- Closes the gap between two wing panels that meet at a 7.5° upward kink, so that the surface runs on smoothly.
- Datum: inboard end rib, chord line; y aft from the leading edge, z up. The outboard rib leans 7.5°; at z = 70 the gap is 40.2 mm. On the left wing the same piece sits the other way round.
- Wing outline, as corners (y, z) with blend radius: (2440, 2); (2040, 42) R5000; (965, 221) R3700; (379, 207) R1400; (70, 97) R280; (0, 22) R50; (0, -29) R42; (93, -65) R340; (321, -84) R2000; (2440, -2).
- A splice tube 200 mm across passes at (690, 70). The filler goes on over it, along the outboard panel's axis.
- A cable plug 40 mm across passes at (400, 105).
- Air loads only. Six a year.

The gap is a wedge, so the piece is one too: 60 mm thick at the belly and 21 mm at the top. Its outline is the full wing section, flush with the skin at both faces. For that it leans by half the kink, 3.75°, rising from the square face to the sloped one. If it ran square to one rib, the foam would stand 3.9 mm proud at the belly and 1.4 mm low at the top of the sloped face, since the panels meet at 7.5°. It carries nothing but air pressure, so foam is enough, routed from board with one face sloped. While the outline and the holes are cut, the board lies on a 3.75° wedge, so that an upright cutter gives them their lean. It is bonded to the inboard rib only, and the panels still come apart.

The large hole is 224 mm across and leans with the outline. On the right wing the filler slides on at 7.5° − 3.75° = 3.75° to its own hole. The tube climbs outboard more steeply than the hole, so it comes nearest to the hole's lower edge at the inboard face and to its upper edge at the outboard face, where the filler is 25 mm thick. The 200 mm tube therefore needs about 200 / cos 7.5° + 25 × (tan 7.5° − tan 3.75°) = 203 mm. The rest is play for handling soft foam past a steel edge.

The small hole is 46 mm, which lets the 40 mm plug through with 3 mm all round.

CAD program (OpenSCAD, mm):

```openscad
/* Outer filler, drawn flat: X runs aft (the brief's y), Y up (the brief's z), and Z along the span from the square face,
which lies on the inboard end rib on the right wing. */

$fn = 180;

CHORD = 2440;
AIRFOIL = [[CHORD, 2, 0], [2040, 42, 5000], [965, 221, 3700], [379, 207, 1400], [70, 97, 280], [0, 22, 50],
           [0, -29, 42], [93, -65, 340], [321, -84, 2000], [CHORD, -2, 0]];  // x, y, corner radius
JOINT_GAP = 40;
OUTER_KINK = 14.5 - 7;
SPAR_Y = 690;
SPAR_Z = 70;
BUS_AT = [400, 105];
BUS_HOLE = 46;
FILLER_HOLE = 224;
ARC_STEPS = 32;

kink = OUTER_KINK;
gap = JOINT_GAP;
thick = gap / 2 * (1 + 1 / cos(kink));
eps = 1;

function point(k) = [AIRFOIL[k][0], AIRFOIL[k][1]];
function way(k) = (point(k + 1) - point(k)) / norm(point(k + 1) - point(k));
function left(v) = [-v[1], v[0]];

// The arc that rounds corner k, tangent to the straights on both sides; it may turn either way.
function corner(k) =
    let (a = way(k - 1),
         turn = asin(cross(a, way(k))),
         r = AIRFOIL[k][2] * sign(turn),
         start = point(k) - a * r * tan(turn / 2))
    [for (i = [0 : ARC_STEPS])
        let (t = turn * i / ARC_STEPS)
        start + a * r * sin(t) + left(a) * r * (1 - cos(t))];

// The airfoil as a face of straights and arcs.
module airfoil() {
    last = len(AIRFOIL) - 1;
    polygon([
        point(0),
        for (k = [1 : last - 1]) each corner(k),
        point(last)
    ]);
}

module outline() {
    difference() {
        airfoil();
        translate([SPAR_Y, SPAR_Z]) circle(d = FILLER_HOLE);
        translate(BUS_AT) circle(d = BUS_HOLE);
    }
}

difference() {
    // leans by half the kink, to be flush at both ribs
    multmatrix([[1, 0, 0, 0],
                [0, 1, tan(kink / 2), 0],
                [0, 0, 1, 0],
                [0, 0, 0, 1]])
        linear_extrude(height = 3 * gap)
            outline();

    // the face on the outboard rib
    translate([0, SPAR_Z, thick])
        rotate([-kink, 0, 0])
            translate([-eps, -400, 0])
                cube([CHORD + 2 * eps, 800, 4 * gap]);
}
```
